Behind the robot's foot we need a housing in which the incoming cables can spread and bend between the sockets and the foot. Take x rearward from the robot's vertical axis, y sideways, z up from the foot's sole. The foot's machined face is at x 181, with a cable opening from y −72 to 72 and z 16 to 112, and M6 threads at y ±88, z 32 and 104. The socket plate's inner face is at x 244. The plate covers y ±126 and z 4 to 132 and takes eight M4 screws at y ±39 and ±117, z 13 and 123. Sealing at both joints takes up 0.8 mm each. Loads are only plugs being pulled and the odd knock. Grinding dust and spatter must stay out. We build 2,000 a year.

This is an open box between two flat faces 63 mm apart. Less 0.8 mm of gasket at each end, it is 61.4 mm long. A bent and welded box would need eight threaded bosses added and its joints sealed. A sand casting in A356 brings walls, floor and bosses in one piece, and only its two ends are faced.

The walls are 5 mm, which is ample for plug forces. The box is widest at the plate and narrows toward the foot, so the pattern draws. The floor on the foot's side is about 7 mm thick, with the cable opening through it and shallow counterbores for the four M6 heads, which are reached from the open end.

Each M4 screw has a tapered boss that runs the full depth of the box and merges with the wall, so the threads have metal round them and the gasket has a land at each screw.

The two lower bosses at y ±39 reach 4 mm over the lower edge of the cable opening. If the opening cut them off, at x 190, the pattern would tear the sand under the ledges. So both bosses run on through the opening to the cast face at the foot, x 179.3, and are faced with it. There they take 4 mm of the opening's height of 96 mm.

The part in FreeCAD (millimetres):

```python
"""Connector box."""

import FreeCAD as App
import Part
from FreeCAD import Vector
import math


def oblong(u0, u1, v0, v1, radius=0):
    return u0, u1, v0, v1, radius


STOCK = 2.5
DRAFT = 1.2
GASKET = 0.8
PITCH = {4: 0.7}
CLEARANCE = {6: 6.6}
COUNTERBORE = {6: 11}
NECK_END = 181
TUNNEL = oblong(-72, 72, 16, 112, 16)
BOX_END, BOX_HALF, BOX_LOW, BOX_HIGH, BOX_WALL, PLATE = 244, 126, 4, 132, 5, 4
BOX_OUTLINE = oblong(-BOX_HALF, BOX_HALF, BOX_LOW, BOX_HIGH, 7)
BOX_FRONT, BOX_RIM = NECK_END + GASKET, BOX_END - GASKET
BOX_BOLTS = [(y, z) for y in (-88, 88) for z in (32, 104)]  # M6 x 20
BOX_GRIP, BOX_SUNK = 7, 3
PLATE_BOLTS = [(y, z) for y in (-117, -39, 39, 117) for z in (13, 123)]  # M4 x 12
X = Vector(1, 0, 0)


def inset(corners, by, least=1):
    """An outline moved inward."""
    u0, u1, v0, v1, radius = corners
    return oblong(u0 + by, u1 - by, v0 + by, v1 - by, max(radius - by, least))


def outline(corners, level):
    """A closed wire through rounded corners, square to x at level."""
    y0, y1, z0, z1, r = corners
    arcs = []
    for y, z, start in ((y1 - r, z0 + r, -90), (y1 - r, z1 - r, 0), (y0 + r, z1 - r, 90), (y0 + r, z0 + r, 180)):
        angles = [math.radians(start + turn) for turn in (0, 45, 90)]
        arcs.append([Vector(level, y + r * math.cos(a), z + r * math.sin(a)) for a in angles])
    edges = []
    for arc, following in zip(arcs, arcs[1:] + arcs[:1]):
        edges.append(Part.Arc(*arc).toShape())
        edges.append(Part.LineSegment(arc[2], following[0]).toShape())
    return Part.Wire(edges)


def drafted(corners, start, end, edge=0, draft=DRAFT):
    """A cast prism along x that is widest at start, with its far end rounded by edge."""
    narrow = inset(corners, abs(end - start) * math.tan(math.radians(draft)))
    solid = Part.makeLoft([outline(narrow, end), outline(corners, start)], True, True)
    if edge:
        solid = solid.makeFillet(edge, [e for e in solid.Edges if abs(e.CenterOfMass.x - end) < 0.01])
    return solid


def bore(diameter, start, end, at):
    return Part.makeCylinder(diameter / 2, end - start, Vector(start, *at), X)


def connector_box_casting():
    box = drafted(BOX_OUTLINE, BOX_RIM + STOCK, BOX_FRONT - STOCK)
    box = box.cut(drafted(inset(BOX_OUTLINE, BOX_WALL, 4), BOX_RIM + STOCK, NECK_END + 8, 2))
    box = box.cut(drafted(TUNNEL, NECK_END + 9, NECK_END - 4, draft=2))
    bosses = []
    for y, z in PLATE_BOLTS:  # from the cast foot face, so that the two in the cable opening leave no ledge over the sand
        foot = Vector(BOX_FRONT - STOCK, y, z)
        boss = Part.makeCone(14.5 / 2, 12 / 2, BOX_RIM - BOX_FRONT + 2 * STOCK, foot, X)
        if z < (BOX_LOW + BOX_HIGH) / 2:
            boss.rotate(foot, X, 180)  # keeps the seam inside the wall
        bosses.append(boss)
    return box.fuse(bosses).removeSplitter()


box = connector_box_casting()

# milled faces
box = box.cut([
    Part.makeBox(6, 300, 176, Vector(BOX_FRONT - 6, -150, -20)),
    Part.makeBox(6, 300, 176, Vector(BOX_RIM, -150, -20)),
])

holes = []

# clearance holes and counterbores for the box bolts
head = NECK_END + BOX_GRIP
for at in BOX_BOLTS:
    wide = bore(COUNTERBORE[6], head, head + BOX_SUNK + 0.01, at)
    narrow = bore(CLEARANCE[6], NECK_END - 0.2, head + 1, at)
    holes.append(wide.fuse(narrow))

# tapped holes for the plate bolts
thread_depth = 12 - PLATE + 1.6 * PITCH[4]
drill_depth = thread_depth + 1.6 * PITCH[4]
for at in PLATE_BOLTS:
    thread = bore(4, BOX_END - thread_depth, BOX_END + 0.5, at)
    drill = bore(4 - PITCH[4], BOX_END - drill_depth, BOX_END - thread_depth + 1, at)
    holes.append(thread.fuse(drill))

result = box.cut(holes)
Part.show(result)
```
